Pressed by hand, this arm closes a bag sealer's jaw; 50,000 are needed a year. All positions are from its 4 mm hinge pin, with the arm level. The pin's bracket has ears 44 mm apart, with a 12.8 mm spring washer at each, and a sprung lever 23.6 mm wide sits between them on the pin and props the arm by a screw head 21 mm ahead and 8.4 mm up. A jaw bar, 222 x 19 mm, hangs on an M4 cross screw 137 mm ahead and 2 mm down; its top is 5 mm above that screw, it rocks 3° each way, and two 13 mm springs press up from it 62 mm to either side. A hand pad with two 3.5 mm screws 28 mm apart sits 235.5 mm ahead, 18 mm up, and takes 60 N. Swung back 110°, the arm rests on a stop face that falls 55° to the rear, 5.4 mm from the pin.

The bar's upper part has to lie inside the arm, so the arm is a channel, open below, injection moulded in ABS. It is 30 mm wide, 26 mm deep and 2.5 mm thick.

The worst bending is at the cross screw: 60 N x 98.5 mm = 5,900 N mm. Over a section modulus of about 780 mm³ that gives 8 MPa in the plain channel, far below what ABS bears. The side walls are thickened round the screw's holes.

Thin ribs across the inside do three jobs. They leave 0.25 mm on each side of the bar to guide it; the outer pair stops its rocking after 4 mm; and one near the hinge lies on the lever's screw. Two round seats with tapered spigots hold the springs.

At the hinge, hubs widen the arm to 43.4 mm, with a shallow cup for each washer. Slides form hubs and cross holes. The tail is cut off at 55° to give the flat heel that meets the stop.

The part in build123d (millimetres):

```python
"""Arm."""

from functools import cache
from math import radians, tan
from build123d import *

WALL = 2.5
RIB = 1.5
RIB_DRAFT = 0.5
POST_D = 7
PILOT = {2.2: 1.7, 2.9: 2.3, 3.5: 2.8, 4.2: 3.3}  # holes for thread-forming screws
PIN_HOLE = 4.2
EAR_IN = 22
ARM_NOSE, ARM_TAIL, ARM_W, ARM_LOW, ARM_TOP, ARM_DRAFT = -270, 9, 30, -8, 18, 1.5
ARM_KNEE, KNEE_R, ARM_TAIL_TOP, HEEL_X, HEEL_ANGLE, NOSE_R, TAIL_R, ARM_EDGE_R = -80, 200, 9, 1, 55, 10, 4.5, 3.5
HEEL = Plane(Pos(HEEL_X, 0, ARM_LOW) * Rot(0, -HEEL_ANGLE, 0))
HUB_R, HUB_Y, HUB_BLEND = 8, EAR_IN - 0.3, 2
DRAG_BORE = 9.2
DRAG_D = 12.8
DRAG_CUP = 0.6
PIVOT_X, PIVOT_Z, PIVOT_HEAD_D = -137, -2, 8
PIVOT_HOLE, PIVOT_PAD, NUT_SEAT_Y = 4.2, 1.25, 14.3
ARM_SIDE = ARM_W / 2 - (PIVOT_Z - ARM_LOW) * tan(radians(ARM_DRAFT))
BAR_W = 19
BAR_TOP = 5
BAR_SPRING_X, BAR_SPRING_D, BAR_SPRING_WIRE, BAR_SPRING_SEAT = 62, 13, 0.9, 13
STOP_RIB_X, STOP_RIB_GAP, GUIDE_RIB_X = 76, 4, (8, 40)
PAD_X = -235.5
PAD_SCREW_PITCH = 28
PAD_PILOT_L = 9.5
CLICK_X, CLICK_Z = -21, 8.4  # the arm lies on the head of the lever's screw, which is set so that the lever trips the heater's switch 2 mm before the jaws meet
UP = (Align.CENTER, Align.CENTER, Align.MIN)
DOWN = (Align.CENTER, Align.CENTER, Align.MAX)
FACING_NEAR = Rot(90, 0, 0)
FACING_FAR = Rot(-90, 0, 0)


def outline(corners):
    """A face through corners (x, y) or (x, y, radius)."""
    with BuildSketch() as face:
        Polygon(*[c[:2] for c in corners], align=None)
        for x, y, radius in (c for c in corners if len(c) == 3):
            fillet(face.vertices().sort_by_distance((x, y, 0))[0], radius)
    return face.sketch if face.face().normal_at().Z > 0 else Sketch([-face.face()])


@cache
def arm_form(inset):
    """The outer form of the arm, made smaller by inset on all sides but the open one."""
    nose, tail, half, top = ARM_NOSE + inset, ARM_TAIL - inset, ARM_W / 2 - inset, ARM_TOP - inset
    with BuildPart() as form:
        with BuildSketch(Plane.XY.offset(ARM_LOW)):
            add(outline([(nose, -half, NOSE_R - inset), (tail, -half, TAIL_R - inset), (tail, half, TAIL_R - inset), (nose, half, NOSE_R - inset)]))
        extrude(amount=ARM_TOP - ARM_LOW + 1, taper=ARM_DRAFT)
        with BuildSketch(Plane.XZ):
            add(outline([(ARM_NOSE, ARM_LOW), (ARM_TAIL, ARM_LOW), (ARM_TAIL, ARM_TAIL_TOP - inset), (ARM_KNEE, top, KNEE_R - inset), (ARM_NOSE, top)]))
        extrude(amount=ARM_W, both=True, mode=Mode.INTERSECT)
        tops = [e for f in form.faces() if f.normal_at().Z > 0.9 for e in f.edges()]
        fillet([e for e in tops if tops.count(e) == 1], ARM_EDGE_R - inset)
    return form.part


@cache
def make_arm():
    with BuildPart() as inside:  # ribs and bosses
        with BuildSketch(Plane.XY.offset(ARM_LOW + 1)), Locations([(PIVOT_X + i * x, 0) for i in (-1, 1) for x in (*GUIDE_RIB_X, STOP_RIB_X)]):
            Rectangle(RIB - 0.3, ARM_W)
        extrude(amount=ARM_TOP - ARM_LOW, taper=-RIB_DRAFT)
        with BuildSketch(Plane.XY.offset(PIVOT_Z + BAR_TOP + STOP_RIB_GAP)):
            Rectangle(-2 * ARM_NOSE, BAR_W + 0.5)
        extrude(amount=2 * ARM_LOW - BAR_TOP, taper=-RIB_DRAFT, mode=Mode.SUBTRACT)
        with BuildSketch(Plane.XY.offset(ARM_LOW)), Locations((PIVOT_X, 0)), GridLocations(0, ARM_W, 1, 2):
            Rectangle(9, 2 * (WALL + PIVOT_PAD))
        extrude(amount=ARM_TOP - ARM_LOW, taper=-ARM_DRAFT)
        with BuildSketch(Plane.XY.offset(PIVOT_Z + BAR_SPRING_SEAT)), Locations((PIVOT_X, 0)), GridLocations(2 * BAR_SPRING_X, 0, 2, 1):
            Circle(BAR_SPRING_D / 2)
        extrude(amount=BAR_SPRING_SEAT, taper=-1)
        with Locations((PIVOT_X, 0, PIVOT_Z + BAR_SPRING_SEAT)), GridLocations(2 * BAR_SPRING_X, 0, 2, 1):
            Cone(BAR_SPRING_D / 2 - BAR_SPRING_WIRE - 0.3, BAR_SPRING_D / 2 - BAR_SPRING_WIRE - 0.15, 5, align=DOWN)
        with Locations((PIVOT_X, 0, ARM_TOP - WALL - 1)), GridLocations(2 * BAR_SPRING_X, 0, 2, 1):
            Cone(4, 3.8, BAR_SPRING_SEAT, align=DOWN, mode=Mode.SUBTRACT)
        with BuildSketch(Plane.XY.offset(ARM_TOP - PAD_PILOT_L - 2)), Locations((PAD_X, 0)), GridLocations(PAD_SCREW_PITCH, 0, 2, 1):
            Circle(POST_D / 2)
        extrude(amount=11, taper=-1)
        with BuildSketch(Plane.XY.offset(CLICK_Z)), Locations((CLICK_X, 0)):  # this rib lies on the lever's screw
            Rectangle(RIB, ARM_W)
        extrude(amount=ARM_TOP - CLICK_Z, taper=-1)
        add(arm_form(WALL / 2), mode=Mode.INTERSECT)
    with BuildPart() as hubs:
        with BuildSketch(Plane.XZ.offset(ARM_W / 2 - WALL)):
            Circle(HUB_R + 0.2)
        extrude(amount=HUB_Y - ARM_W / 2 + WALL, taper=2)
        mirror(about=Plane.XZ)
    with BuildPart() as arm:
        add(arm_form(0))
        extrude(arm.faces().sort_by(Axis.Z)[0], amount=HUB_R, taper=-ARM_DRAFT)  # the hubs' blends run out at the lower edge
        add(hubs.part)
        fillet(arm.edges(Select.NEW), HUB_BLEND)
        split(bisect_by=Plane.XY.offset(ARM_LOW))
        add(arm_form(WALL), mode=Mode.SUBTRACT)
        split(bisect_by=HEEL)
        add(inside.part)
        add(hubs.part)
        for outer, depth in ((DRAG_D / 2 + 0.15, DRAG_CUP), (DRAG_BORE / 2 + 0.5, HUB_Y - ARM_W / 2 - 1)):  # the washers' cups, and coring
            with BuildSketch(*[Plane(facing).offset(HUB_Y) for facing in (FACING_NEAR, FACING_FAR)]):
                Circle(outer)
                Circle(PIN_HOLE / 2 + 1.5, mode=Mode.SUBTRACT)
            extrude(amount=-depth, taper=RIB_DRAFT, mode=Mode.SUBTRACT)
        with Locations(Pos(PIVOT_X, NUT_SEAT_Y, PIVOT_Z) * FACING_FAR):  # seat of the nut
            Cylinder(5, WALL, align=UP, mode=Mode.SUBTRACT)
        with Locations(Plane.XZ):
            Hole(PIN_HOLE / 2)
        with Locations(Plane.XZ.offset(ARM_SIDE)), Locations((PIVOT_X, PIVOT_Z)):
            CounterSinkHole(PIVOT_HOLE / 2, PIVOT_HEAD_D / 2 + 0.1, counter_sink_angle=90)
            Cylinder(PIVOT_HEAD_D / 2 + 0.1, 1, align=UP, mode=Mode.SUBTRACT)
        with Locations((PAD_X, 0, ARM_TOP)), GridLocations(PAD_SCREW_PITCH, 0, 2, 1):
            Cylinder(PILOT[3.5] / 2, PAD_PILOT_L, align=DOWN, mode=Mode.SUBTRACT)
    return arm.part


result = make_arm()
```
